The batteries of a trailer-mounted station hang in an opening of its plywood floor, on a flat aluminium pan screwed up from below. The joint between pan and floor must keep out road spray.

- Opening: 916 × 446 mm, corner radius 6 mm. Its middle is the datum.
- Round it, the floor's underside has a rebate 16 mm wide and 3.5 mm deep.
- The pan's flat top is 1,030 × 478 mm. It closes against the floor beyond the rebate's two short ends. Under the batteries' weight it sags by up to 0.2 mm.
- The pan comes down for battery service and goes back up; the seal must come with it and work again.
- The seal must not hold the pan off the floor when the screws are tight.

One is needed for each station, 20 a year.

With the pan against the wood, the rebate leaves exactly 3.5 mm for the seal. Foam 5 mm thick is then squeezed by 30%, and still by 26% where the pan sags 0.2 mm. Soft closed-cell EPDM foam takes that without pushing the pan away, soaks up no water and springs back after service. Solid rubber would need far more force for the same squeeze.

The strip is 10 mm wide and runs down the middle of the 16 mm rebate, with 3 mm free on each side. That covers errors in placing it, and lets the foam bulge. The ring measures 922 × 452 mm inside and 942 × 472 outside, with rounded corners that follow the opening.

I cut it as one closed ring, since strips would have joints at the corners, where spray gets in. The laser cuts it from sheet without a die. It is glued to the pan, so it comes down with it and can be inspected.

The part in build123d (millimetres):

```python
"""Pan gasket."""

from build123d import *

FOAM, GASKET, GASKET_W = 5, 3.5, 10  # as cut, and squeezed by 30%
PAN_OPENING = (916, 446)
PAN_CORNER = 6
PAN_REBATE = (16, GASKET)  # under the floor: it squeezes the foam by 30%, and by 26% where the loaded pan sags
V = Vector
Z = V(0, 0, 1)


def rounded(w, h, radius, centre=(0, 0)):
    with BuildSketch() as sketch:
        with Locations(centre):
            RectangleRounded(w, h, radius)
    return sketch.sketch


def along_z(section, start, end, mode=Mode.ADD):
    extrude(Plane.XY.offset(start) * section, end - start, dir=Z, mode=mode)


def round_the_opening(out, y=0):
    return rounded(PAN_OPENING[0] + 2 * out, PAN_OPENING[1] + 2 * out, PAN_CORNER + out, (0, y))


with BuildPart() as gasket:
    along_z(round_the_opening((PAN_REBATE[0] + GASKET_W) / 2), 0, FOAM)
    along_z(round_the_opening((PAN_REBATE[0] - GASKET_W) / 2), 0, FOAM, Mode.SUBTRACT)

result = gasket.part
```
